- Keeps sanding dust and splashes (IP54) out of a robot's base, where a removable connector plate closes an opening.
- Opening in the base: 106 x 64 mm, corners R6, its long side upright. The face round it overhangs: it leans 8.5° from the vertical and looks slightly down.
- Round it runs a rebate, 113 x 71 mm outside, corners R9.5, 1.0 mm deep. All are centred on the opening.
- Plate: flat steel, 4 mm thick, drawn down metal to metal on the face round the rebate by four M4 screws at 120 x 62 mm, on the same centre.
- The plate comes off now and then to change a battery, and the same seal should go back.
- Leads pass through the opening, so nothing may stand into it.
- 5 to 40 °C; no pressure, no motion.
- 1,200 a year.

The plate lands on metal, so the rebate's depth sets the squeeze and the screws cannot crush the seal. That allows a soft material: closed-cell foam, which needs little force between screws 120 mm apart and does not soak up splashes.

It is 1.5 mm thick when free and 1.0 mm when fitted. About 0.1 mm of that is a self-adhesive back, which doesn't give, so the foam itself goes from 1.4 to 0.9 mm, a squeeze of 36%.

The outline is 112.6 x 70.6 mm with R9.3 corners, 0.2 mm clear of the rebate all round, so it drops in without stretching. The inside follows the opening, 106 x 64 mm with R6, which leaves a frame 3.3 mm wide and nothing in the way of the leads. The screws stand outside the rebate, so the frame needs no holes.

The face overhangs by 8.5°, so with the plate off a loose frame could fall out, or be caught under the plate when that goes back. The adhesive back sticks the foam to the rebate's floor, which is wiped free of grease first; it stays there while the battery is changed.

A flat frame of one thickness is die-cut from self-adhesive sheet in one stroke; its liner is peeled off when it is fitted.

CAD program (build123d, mm):

```python
"""Panel seal."""

from collections import namedtuple
from build123d import *

SEAL_T = 1
SEAL_FREE = 1.5  # with the self-adhesive back, which lies on z = 0
Recess = namedtuple("Recess", "at w h r depth")
SEAL_W = 3.5


def rear(x, y, z):
    return Pos(x, y, z) * Rot(0, -90, 0)


def rebate(at, w, h, r):
    """The seat of a plate's foam seal, round an opening of this size."""
    return Recess(at, w + 2 * SEAL_W, h + 2 * SEAL_W, r + SEAL_W, SEAL_T)


PANEL_LEAN = 8.5
PANEL_OPENING = (106, 64, 6)
PANEL = rear(-96.5, 0, 85) * Rot(0, -PANEL_LEAN, 0)
PANEL_REBATE = rebate(PANEL, *PANEL_OPENING)
seat = PANEL_REBATE

with BuildPart() as seal:
    with BuildSketch():
        RectangleRounded(seat.w - 0.4, seat.h - 0.4, seat.r - 0.2)
        RectangleRounded(seat.w - 2 * SEAL_W, seat.h - 2 * SEAL_W, seat.r - SEAL_W, mode=Mode.SUBTRACT)
    extrude(amount=SEAL_FREE)

result = seal.part
```
